Housing of a tool changer's robot half; 1,200 a year, indoors, 8 bar, 40 Nm bending, 72 Nm torque. Heights from its underside; angles from +x.
- Top: ISO 9409-1-31.5-4-M5 flange.
- A 48 mm spigot enters 17 high.
- Ring piston, 88.9 outside, 66.2 inside, top at 19.5, rises 7.5. O-rings at 17.1. Its springs need a roof at 27.3. Index pin 102°, pulling screws 12° and 192°, radius 37.8.
- Four radial plungers in bushes 9.02 x 5.8, 10 high, inner ends at radius 24.7, 30°, 120°, 210°, 300°.
- Cover ring 90.4 x 2, collar 89.9, twelve M2.5, 54 circle, from 13.5°.
- Eight 7 mm air seals, radius 49.7, ±5.5°, ±16.5° and opposite; M5 side ports, two more for the piston.
- Guide pins, shanks 4.02 x 7, radius 49.5, 45° and 225°.
- Signal block: two M3, x ±8, y −54, ledge 6 high.
- Within 120 across, 35 high.

One block has to be flange, air cylinder, plunger guide and manifold. It is milled from 7075-T6, which has no pores to leak between passages, and hard anodised for the sliding O-rings.

The cylinder, 89 by 66 mm, opens downward so that it can be bored and loaded. The wall between it and the 48.5 mm bore is 8.25 mm at the 5.8 mm bushes. These go in through the rim, by holes that end in 15 mm seats for caps.

Those holes are 9.2 mm wide and cut the cylinder up to 14.6 mm. Below that height both walls stand back 0.5 mm, with 30° lead-ins, so the O-rings never touch a hole's edge.

A narrow stop at 27 mm leaves 0.3 mm above the raised piston for lock air. The roof is 3.7 mm thick. Flange screw heads sink 5 mm into the bore's ceiling and bear on 8.5 mm of metal. Two release holes and an index pin's hole pass through the roof.

The part in build123d (millimetres):

```python
"""Master body."""

from math import cos, radians, sin, tan
from build123d import *

RADIUS, FLAT_Y = 54, 49
LUG_W, LUG_Y = 30, 58.3
LABEL_ANGLE, LABEL_R = 320, 53.4
PITCH = {2: 0.4, 2.5: 0.45, 3: 0.5, 5: 0.8}
GUIDE_R, GUIDE_ANGLES = 49.5, (225, 45)  # round pin, diamond pin
SENSOR_ANGLE = 315  # an M3 in the master faces a clearance hole in the tool plate
RING_SCREW_R, RING_SCREW_ANGLES = 27, [13.5 + 30 * k for k in range(12)]
LINE_R, LINE_D = 49.7, 2.5
LINE_ANGLES = [side + 11 * k for side in (0, 180) for k in (-1.5, -0.5, 0.5, 1.5)]
PORT_M, PORT_TAP, PORT_DRILL = 5, 5, 6.5  # M5 x 0.8 ports for push-in fittings
LINE_SEAT_D, LINE_SEAT_R = 10, 53.7
RISER_R = 48.5
PRESS = 0.02
BODY_H, BORE_D, BORE_H = 26, 48.5, 17.5
RING_D = 90.5
RING_T = 2
DECK_D, DECK_Z = 90, 31  # raised face for the robot with a 45 degree flank, which is also the cylinder's roof
WALL_R, CYLINDER_R, ROOF_Z = 33, 44.5, 27.3  # ring-shaped cylinder
EASE, EASE_Z, LEAD_ANGLE = 0.5, 14.6, 30  # both walls stand back to above the cross holes, so that no O-ring touches their edges
STOP_R, STOP_Z = 34.3, 27  # narrow stop under the roof, so that lock air reaches the raised piston's top
LABEL_Z, LABEL_H = 1.5, 10
FLANGE_R, FLANGE_ANGLES = 15.75, (45, 135, 225, 315)  # ISO 9409-1-31.5-4-M5
FLANGE_HOLE, FLANGE_SINK, FLANGE_SINK_H = 5.5, 9, 5
PILOT_D, PILOT_H, DOWEL_D, DOWEL_ANGLE = 19.98, 3, 5, 270  # pilot and dowel of that flange
SPARE_D, SPARE_ANGLE = 6, 102
VENT_W, VENT_H = 4, 1  # notch through which the cam room breathes
RING_TAP, RING_DRILL = 7, 8.5
LINE_Z = 14
UNLOCK_ANGLE, UNLOCK_Z, UNLOCK_SEAT_D, UNLOCK_SEAT_R = 233.5, 13, 20, 53
LOCK_ANGLE, LOCK_Z, LOCK_SEAT_D, LOCK_SEAT_R = 320, 22, 12, 53.4
UNLOCK_FEED_D = 3
LOCK_FEED_D, LOCK_FEED_L, LOCK_FEED_Z, LOCK_FEED_RISE = 1.5, 12, 20.9, 36  # from the port's mouth up over the O-ring's path
BLANK_R, BLANK_ANGLES, BLANK_SINK, BLANK_SINK_H = 50.5, (147, 327), 4.3, 1.9  # two sunk screws that keep spare threads clean
SMALL_TAP, SMALL_DRILL = 7, 8.5
SEAL_D = 7
SEAL_POCKET_H = 2.5
CAP_D = 15
CAP_SEAT_R = 49.8
GUIDE_SHANK_D, GUIDE_SHANK_L, KNOCK_OUT_D = 4, 7, 2.5  # a hole from above lets a worn pin be driven out
NOTCH_X, NOTCH_Y = 22.5, 41.3
NECK_R = 21.9
PLUNGER_Z = 10
PLUNGER_ANGLES = (30, 120, 210, 300)
BUSH_D = 9
BUSH_R = 24.7
MOUTH_D = 7.5
BUSH_WAY_D = 9.2
SKIRT_R = 40.5
EASE_R = CYLINDER_R + EASE
ROOF_HOLE_R = 37.8  # index pin and release screws
INDEX_ANGLE = 102
INDEX_D = 3
INDEX_SEAT_D = INDEX_D - PRESS  # the pin also plugs the roof against the lock air
RELEASE_ANGLES = (12, 192)
MODULE_Y = -77
MASTER_SETBACK = 2
LEDGE_Z = 4
MOUNT_X = 8
MOUNT_Y = 23
MOUNTS = [(x, MODULE_Y + MOUNT_Y) for x in (-MOUNT_X, MOUNT_X)]
MASTER_LUG_T = MASTER_SETBACK + LEDGE_Z
UP = (Align.CENTER, Align.CENTER, Align.MIN)
DOWN = (Align.CENTER, Align.CENTER, Align.MAX)
LOCK_FEED = Rot(0, 0, LOCK_ANGLE) * Pos(LOCK_SEAT_R, 0, LOCK_FEED_Z) * Rot(0, 90 + LOCK_FEED_RISE, 0)


def polar(r, angle):
    return r * cos(radians(angle)), r * sin(radians(angle))


def above(r, angles, z=0):
    """Places on a circle of a face that looks up."""
    return [Pos(*polar(r, a), z) for a in angles]


def below(r, angles, z=0):
    """Places on a circle of a face that looks down."""
    return [place * Rot(180, 0, 0) for place in above(r, angles, z)]


def rim(r, angles, z):
    """Places that look radially outward."""
    return [Rot(0, 0, a) * Pos(r, 0, z) * Rot(0, 90, 0) for a in angles]


def bore(d, depth, point=False):
    """A hole under the current places, flat or with a drill's point."""
    Cylinder(d / 2, depth, align=DOWN, mode=Mode.SUBTRACT)
    if point:
        with Locations((0, 0, -depth)):
            Cone(0, d / 2, d / 2 / tan(radians(70)), align=DOWN, mode=Mode.SUBTRACT)


def tapped(m, depth, drilled):
    bore(m, depth)
    bore(m - PITCH[m], drilled, point=True)


def port(seat_d):
    """An M5 air port under a flat seat."""
    Cylinder(seat_d / 2, 2, align=UP, mode=Mode.SUBTRACT)
    tapped(PORT_M, PORT_TAP, PORT_DRILL)


def turned(points, mode=Mode.ADD):
    """Revolves a closed (r, z) outline about z."""
    with BuildSketch(Plane.XZ) as section:
        Polygon(*points, align=None)
    revolve(section.sketch, Axis.Z, mode=mode)


def lead(depth):
    """The length of a lead-in for an O-ring."""
    return depth / tan(radians(LEAD_ANGLE))


def outline(lug=False, notches=False):
    """The disc with its two flats and, when asked for, the signal block's lug; this part's outline has no notches."""
    with BuildSketch() as plan:
        Circle(RADIUS)
        Rectangle(2 * RADIUS + 2, 2 * FLAT_Y, mode=Mode.INTERSECT)
        if notches:
            with GridLocations(2 * NOTCH_X + RADIUS, 2 * NOTCH_Y + RADIUS, 2, 2):
                Rectangle(RADIUS, RADIUS, mode=Mode.SUBTRACT)
        if lug:
            Rectangle(LUG_W, LUG_Y, align=(Align.CENTER, Align.MAX))
    return plan.sketch


def cylinder_profile():
    """The ring-shaped cylinder, up its outer wall and down its inner one."""
    run_z = EASE_Z + lead(EASE)
    return [(RING_D / 2, RING_T), (EASE_R, RING_T + lead(RING_D / 2 - EASE_R)), (EASE_R, EASE_Z), (CYLINDER_R, run_z), (CYLINDER_R, ROOF_Z),
            (STOP_R, ROOF_Z), (STOP_R, STOP_Z), (WALL_R, STOP_Z), (WALL_R, run_z), (WALL_R - EASE, EASE_Z), (WALL_R - EASE, RING_T)]


with BuildPart() as body:
    extrude(outline(), DECK_Z)
    turned([(DECK_D / 2, DECK_Z), (DECK_D / 2 + DECK_Z - BODY_H, BODY_H), (RADIUS + 1, BODY_H), (RADIUS + 1, DECK_Z)], Mode.SUBTRACT)
    extrude(outline(lug=True), MASTER_LUG_T)
    with Locations((0, 0, DECK_Z)):
        Cylinder(PILOT_D / 2, PILOT_H, align=UP)
    chamfer(body.edges().sort_by(Axis.Z)[-1], 0.5)
    # Bore, seat of the face ring, the cylinder and the holes in its roof
    Cylinder(BORE_D / 2, BORE_H, align=UP, mode=Mode.SUBTRACT)
    Cylinder(RING_D / 2, RING_T, align=UP, mode=Mode.SUBTRACT)
    turned(cylinder_profile(), Mode.SUBTRACT)
    for d, angles in ((PORT_M, RELEASE_ANGLES), (INDEX_SEAT_D, [INDEX_ANGLE])):
        with Locations(above(ROOF_HOLE_R, angles, DECK_Z)):
            bore(d, DECK_Z - ROOF_Z)
    with Locations((0, -(BORE_D / 2 + WALL_R) / 2, RING_T)):
        Box(VENT_W, WALL_R - BORE_D / 2 + 2, VENT_H, align=UP, mode=Mode.SUBTRACT)
    # Robot flange
    with Locations(below(FLANGE_R, FLANGE_ANGLES, BORE_H)):
        bore(FLANGE_SINK, FLANGE_SINK_H)
        bore(FLANGE_HOLE, BODY_H)
    for d, angle in ((DOWEL_D, DOWEL_ANGLE), (SPARE_D, SPARE_ANGLE)):
        with Locations(below(FLANGE_R, [angle], BORE_H)):
            bore(d, BODY_H)
    # Holes in the underside
    with Locations(below(RING_SCREW_R, RING_SCREW_ANGLES, RING_T)):
        tapped(2.5, RING_TAP, RING_DRILL)
    with Locations(below(LINE_R, LINE_ANGLES)):
        bore(SEAL_D, SEAL_POCKET_H)
    with Locations(below(RISER_R, LINE_ANGLES, SEAL_POCKET_H)):
        bore(LINE_D, LINE_Z - SEAL_POCKET_H)
    with Locations(below(GUIDE_R, GUIDE_ANGLES)):
        bore(GUIDE_SHANK_D, GUIDE_SHANK_L + 0.5)
        bore(GUIDE_SHANK_D - 0.2, GUIDE_SHANK_L + 1.5, point=True)
        bore(KNOCK_OUT_D, DECK_Z)
    with Locations(below(GUIDE_R, [SENSOR_ANGLE])):
        tapped(3, SMALL_TAP, SMALL_DRILL)
    with Locations(below(BLANK_R, BLANK_ANGLES)):
        bore(BLANK_SINK, BLANK_SINK_H)
        tapped(2, SMALL_TAP, SMALL_DRILL)
    with Locations([(x, y, MASTER_LUG_T) for x, y in MOUNTS]):
        bore(3, MASTER_LUG_T)
    # Plunger seats, reached through the rim
    with Locations(rim(RADIUS, PLUNGER_ANGLES, PLUNGER_Z)):
        bore(CAP_D, RADIUS - CAP_SEAT_R)
        bore(BUSH_WAY_D, RADIUS - SKIRT_R)
        bore(BUSH_D, RADIUS - BUSH_R)
        bore(MOUTH_D, RADIUS - NECK_R)
    # Air ports
    with Locations(rim(LINE_SEAT_R, LINE_ANGLES, LINE_Z)):
        port(LINE_SEAT_D)
    with Locations(rim(UNLOCK_SEAT_R, [UNLOCK_ANGLE], UNLOCK_Z)):
        port(UNLOCK_SEAT_D)
        bore(UNLOCK_FEED_D, UNLOCK_SEAT_R - SKIRT_R)
    with Locations(rim(LOCK_SEAT_R, [LOCK_ANGLE], LOCK_Z)):
        port(LOCK_SEAT_D)
    with Locations(LOCK_FEED):
        bore(LOCK_FEED_D, LOCK_FEED_L, point=True)
    with Locations(rim(LABEL_R, [LABEL_ANGLE], LABEL_Z + LABEL_H / 2)):
        Box(LABEL_H, RADIUS, 2, align=UP, mode=Mode.SUBTRACT)

result = body.part
```
